Everything live in this transformer hangs from its cover, which also shuts the oil tank. Positions in mm from its centre, x across, y along:

- Tank frame: edges at ±272.75, ±652.75; 46 M10 bolts on a 504 x 1,264 rectangle, 7 across and 18 along.
- High-voltage bushings, 36 A each: openings 74 across, at x -165, y 0 and ±255.
- Non-magnetic insert for the four 909 A bushings: 103.8 x 529.8, round-ended, at x 165.
- Gauge and valve necks, bore 31.4: (0, -575), (176, -549).
- Thermometer pocket, stem 16: (198, 580).
- Tap changer boss, spigot 25: (0, 295).
- Core hangers below: (±130, ±520).
- Lifting lugs above: (±108, ±505).

A lift at 2,300 kg may hang on two lugs, 11.3 kN each. An internal fault presses with 0.3 bar. Hot oil below, rain above. 600 a year.

Pressure and lifting both bend this plate. Taken as a strip held only at its long rows of bolts, 0.3 bar gives 0.03 x 504²/8 = 953 N of moment per mm of length, and 6 x 953/6² = 159 MPa in 6 mm plate. S355 leaves room for the higher stress round the openings.

Each lug stands only 27 mm from a core hanger, so on four lugs the hangers' load passes almost straight through. The tank, the oil and the part of the core's weight that rests on the floor pads hang from the edge bolts and do bend the cover, as does a lift on two lugs; that needs a test.

A steel ring round a single 909 A conductor would heat up. One long slot, 104 x 530, therefore takes the non-magnetic insert for all four. The high-voltage stems carry 36 A and pass through plain steel.

Bolt holes are 12 mm for M10.

The plate is flat and full of openings, so it is laser-cut; at 600 a year a press tool of this size would not pay.

The part in CadQuery (millimetres):

```python
"""Cover."""

import cadquery as cq

tank_width, tank_length = 462, 1222  # inside the corrugated walls
wall_t = 1.75  # the fins take up the oil's swelling, 18 litres for each 0.1 bar
skin_x, skin_y = tank_width / 2 + wall_t, tank_length / 2 + wall_t
frame_flange = 40
cover_t = 6
cover_width, cover_length = 2 * (skin_x + frame_flange), 2 * (skin_y + frame_flange)
bolt_x, bolt_y, bolts_across, bolts_along = 252, 632, 7, 18
bolt_hole = 12  # the frame's are drilled in the welded tank, from a jig that stands on pins welded to the tank's floor
bolt_xs = [bolt_x * (2 * k / (bolts_across - 1) - 1) for k in range(1, bolts_across - 1)]
bolt_ys = [bolt_y * (2 * k / (bolts_along - 1) - 1) for k in range(bolts_along)]
bolt_spots = [(x, y) for x in (bolt_x, -bolt_x) for y in bolt_ys] + [(x, y) for y in (-bolt_y, bolt_y) for x in bolt_xs]
insert_size = (104, 530)
neck_bore = 31.4
gauge_spot, valve_spot, pocket_spot = (0, -575), (176, -549), (198, 580)
pocket_d = 16
hv_x, hv_pitch = -165, 255
hv_ys = (-hv_pitch, 0, hv_pitch)
hv_hole = 74
lv_x = 165
tap_spot = (0, 295)
tap_spigot_d = 25

cover = (
    cq.Workplane("XY")
    .box(cover_width, cover_length, cover_t, centered=(True, True, False))
    .edges("|Z")
    .fillet(4)
    .faces(">Z")
    .workplane(origin=(0, 0, cover_t))
    .pushPoints(bolt_spots)
    .hole(bolt_hole)
    .pushPoints([(hv_x, y) for y in hv_ys])
    .hole(hv_hole)  # tank hole 24/250
    .pushPoints([(lv_x, 0)])
    .slot2D(insert_size[1], insert_size[0], 90)
    .cutThruAll()
    .pushPoints([gauge_spot, valve_spot])
    .hole(neck_bore)
    .pushPoints([pocket_spot])
    .hole(pocket_d + 0.4)
    .pushPoints([tap_spot])
    .hole(tap_spigot_d + 0.4)
)

result = cover
```
